The robot's wrist hangs in a fork. On one side it turns on a hollow pin, which is this part, and a small shaft that drives the torch's twist runs through the pin. Datum: the bend axis, and the wrist's ear face, counted outward. The ear has a 25 mm bore and four M4 threads 20 mm from the axis, at 65°, 115°, 245° and 295°. The fork's bearing, 50 × 65 × 7, lies from 3 to 10 mm. The shaft runs in two 6 × 19 × 6 bearings with 1.5 mm between them; their outer end lies at 11 mm, within 0.05, because a bevel gear on the shaft depends on it. A pulley turns from 13 mm outward. The pin goes in from the pulley's side once the wrist is in the fork. The fork bearing carries up to 450 N. Quantity: 2,000 a year.

Every diameter here shares one axis: an error between pilot and bore would spoil the mesh of the bevel gears, and one between journal and bore would change the belt's tension as the wrist bends. So pilot, journal and bore are turned in one chucking. 7075-T6 keeps the wrist light and is strong enough for the thin metal round the screws.

A 25 mm pilot, 5 mm long, centres the pin in the ear. The 50 mm journal takes the fork's bearing with a light press, and a 54 mm collar locates it at 10 mm. The pin ends at 12 mm, 1 mm short of the pulley.

The 19 mm bore takes both small bearings. They rest against a lip at 11 mm, the face that sets the bevel gear, and a circlip in a 20 mm groove holds them from the other end. Their outer rings are set in retaining compound and pressed against the lip until it hardens. It fills the 0.02 mm of play in the bore and keeps the rings at the lip, though the clip has 0.1 mm of play in its groove.

Four counterbored holes take M4 × 16 screws from the pulley's side, the only side that can be reached once the wrist is in the fork.

The model, in build123d:

```python
"""Wrist trunnion: the hollow pin. z runs outward along the bend axis, and the ear face lies at z = 68."""

import math
from typing import NamedTuple
from build123d import *

class Seat(NamedTuple):
    """A stepped bore that opens toward way: (diameter, depth under level) for each step. Those in fits are H7, with a lead-in; those in eased have only the lead-in."""
    way: str
    level: float
    at: tuple
    steps: tuple
    fits: tuple = ()
    over: float = 6
    eased: tuple = ()


class Bolts(NamedTuple):
    """Screws across the joint face at level. Their heads or washers bear grip further toward way, in counterbores sunk deep."""
    way: str
    level: float
    points: list
    size: int
    length: int
    grip: float
    sunk: float = 0
    head: str = "Cap"
    washer: bool = False


def polar(radius, degrees, at=(0, 0)):
    return at[0] + radius * math.cos(math.radians(degrees)), at[1] + radius * math.sin(math.radians(degrees))


LEAD_IN = 0.5
SLIP, TIGHT = 0.02, 0.014  # a pilot's play in its H7 seat; the grip of an m5 journal or an N7 seat
CLEARANCE = {3: 3.4, 4: 4.5, 5: 5.5, 6: 6.6, 8: 9, 10: 11, 16: 18}
COUNTERBORE = {3: 6.5, 4: 8, 5: 10, 6: 11, 8: 15, 10: 18, 16: 33}
WASHER = {5: (5.3, 10, 1), 6: (6.4, 12, 1.6), 8: (8.4, 16, 1.6), 10: (10.5, 20, 2), 16: (17, 30, 3)}  # ISO 7089
J5_INPUT_Y = -69
J6_EAR_FACE = 68
J6_INPUT_Y = 79
INPUT_BEARING = (6, 19, 6)
TRUNNION_BEARING = (50, 65, 7)
INPUT_SPACER = 1.5
INPUT_STACK = 2 * INPUT_BEARING[2] + INPUT_SPACER
TRUNNION_PILOT = 25
TRUNNION_BOLTS = Bolts("+Y", J6_EAR_FACE, [polar(20, a) for a in (65, 115, 245, 295)], 4, 16, 8, 4)


def point(way, level, u=0, v=0):
    """A point at level on the axis of way; u and v lie on the other two axes, in the order x, y, z."""
    return Vector({"X": (level, u, v), "Y": (u, level, v), "Z": (u, v, level)}[way[1]])


def sign(way):
    return 1 if way[0] == "+" else -1


def plane(way, level, at=(0, 0)):
    return Plane(point(way, level, *at), x_dir=point(way, 0, 1, 0), z_dir=point(way, sign(way)))


def corner_turns(corners):
    """For each corner: its place, the directions in and out, the angle turned to the left, and its radius."""
    for before, (u, v, radius), after in zip(corners[-1:] + corners[:-1], corners, corners[1:] + corners[:1]):
        here = Vector(u, v)
        come, go = (here - Vector(*before[:2])).normalized(), (Vector(*after[:2]) - here).normalized()
        yield here, come, go, math.atan2(come.cross(go).Z, come.dot(go)), radius


def corner_arcs(corners):
    """Start, middle, end and signed radius of the arc at each corner."""
    arcs = []
    for here, come, go, turn, radius in corner_turns(corners):
        run = radius * math.tan(abs(turn) / 2)
        middle = here + (go - come).normalized() * radius * (1 / math.cos(turn / 2) - 1)
        arcs.append((here - come * run, middle, here + go * run, math.copysign(radius, turn)))
    return arcs


def outline(corners, way, level, flowing=False):
    """A closed wire through rounded corners; flowing draws them as cubics, for a loft."""
    arcs = [[point(way, level, p.X, p.Y) for p in arc[:3]] for arc in corner_arcs(corners)]
    edges = []
    for corner, (start, middle, end), following in zip(corners, arcs, arcs[1:] + arcs[:1]):
        if corner[2] and flowing:
            tip, chord = point(way, level, *corner[:2]), (start + end) / 2
            pull = 4 / 3 * (middle - chord).length / (tip - chord).length
            edges.append(Edge.make_bezier(start, start + (tip - start) * pull, end + (tip - end) * pull, end))
        elif corner[2]:
            edges.append(Edge.make_three_point_arc(start, middle, end))
        edges.append(Edge.make_line(end, following[0]))
    return Wire(edges)


def revolved(profile, at):
    section = Face(outline([(p[0] / 2, p[1], p[2] if len(p) > 2 else 0) for p in profile], "+Y", 0))
    return Solid.revolve(section, 360, Axis.Z).moved(at.location)


def turned(profile, at=Plane.XY, mode=Mode.ADD):
    """Revolves a profile of (diameter, z) or (diameter, z, radius) about the z of a plane."""
    add(revolved(profile, at), mode=mode)


def sleeve(bore, outside, start, end, at=Plane.XY, mode=Mode.ADD):
    turned([(bore, start), (outside, start), (outside, end), (bore, end)], at, mode)


def seat_profile(seat):
    profile, top = [(0, seat.over)], seat.over
    for diameter, depth in seat.steps:
        mouth = min(top, 0)
        if diameter in seat.fits + seat.eased:
            profile += [(diameter + 2 * LEAD_IN, top)] * (top > mouth) + [(diameter + 2 * LEAD_IN, mouth), (diameter, mouth - LEAD_IN)]
        else:
            profile.append((diameter, top))
        profile.append((diameter, -depth))
        top = -depth
    return profile + [(0, top)]


def bore(*seats):
    add([revolved(seat_profile(seat), plane(seat.way, seat.level, seat.at)) for seat in seats], mode=Mode.SUBTRACT)


def counterbore(bolts):
    return WASHER[bolts.size][1] + 1 if bolts.washer else COUNTERBORE[bolts.size]


def clear(*sets):
    def steps(b):
        return ((counterbore(b), b.sunk),) * bool(b.sunk) + ((CLEARANCE[b.size], b.sunk + b.grip + 0.2),)
    bore(*[Seat(b.way, b.level + sign(b.way) * (b.grip + b.sunk), at, steps(b), over=0.01) for b in sets for at in b.points])


class Turning(NamedTuple):
    """From z = start: (diameter, z where it ends) for each step outside and inside."""
    start: float
    outside: tuple
    inside: tuple = ()


TRUNNION = Turning(63, ((TRUNNION_PILOT - SLIP, J6_EAR_FACE), (TRUNNION_BEARING[0] + TIGHT, 78), (54, 80)), ((INPUT_BEARING[1] + SLIP, J6_INPUT_Y), (15, 80)))
J5_CLIP_GROOVE, J6_CLIP_GROOVE = ((20, abs(y) - INPUT_STACK - 1.1, 1.1) for y in (J5_INPUT_Y, J6_INPUT_Y))  # DIN 472


def stepped(start, steps, inward):
    """The line along the steps of a turned face, each standing edge broken as a lead-in."""
    line, beside = [], [None, *(d for d, _ in steps), None]
    for k, (diameter, end) in enumerate(steps):
        for z, other, way in ((start, beside[k], 1), (end, beside[k + 2], -1)):
            stands = other is None or (diameter - other) * inward > 0
            edge = min(LEAD_IN if diameter > 30 else 0.3, (end - start) / 3)
            line += [(diameter - 2 * edge * inward, z), (diameter, z + way * edge)][::way] if stands else [(diameter, z)]
        start = end
    return line


def lathe(piece):
    inside = stepped(piece.start, piece.inside, -1) or [(0, piece.start), (0, piece.outside[-1][1])]
    turned(stepped(piece.start, piece.outside, 1) + inside[::-1])


def upright(bolts, way, at=(0, 0)):
    """The same screws, seen from a turned piece whose z points toward way."""
    own = plane(way, 0, at)
    places = [own.to_local_coords(point(bolts.way, bolts.level, *p)) for p in bolts.points]
    return bolts._replace(way="+Z" if bolts.way == way else "-Z", level=places[0].Z, points=[(p.X, p.Y) for p in places])


def bore_groove(diameter, start, width):
    sleeve(0, diameter, start, start + width, mode=Mode.SUBTRACT)


with BuildPart() as trunnion:
    lathe(TRUNNION)
    bore_groove(*J6_CLIP_GROOVE)
    clear(upright(TRUNNION_BOLTS, "+Y"))

result = trunnion.part
```
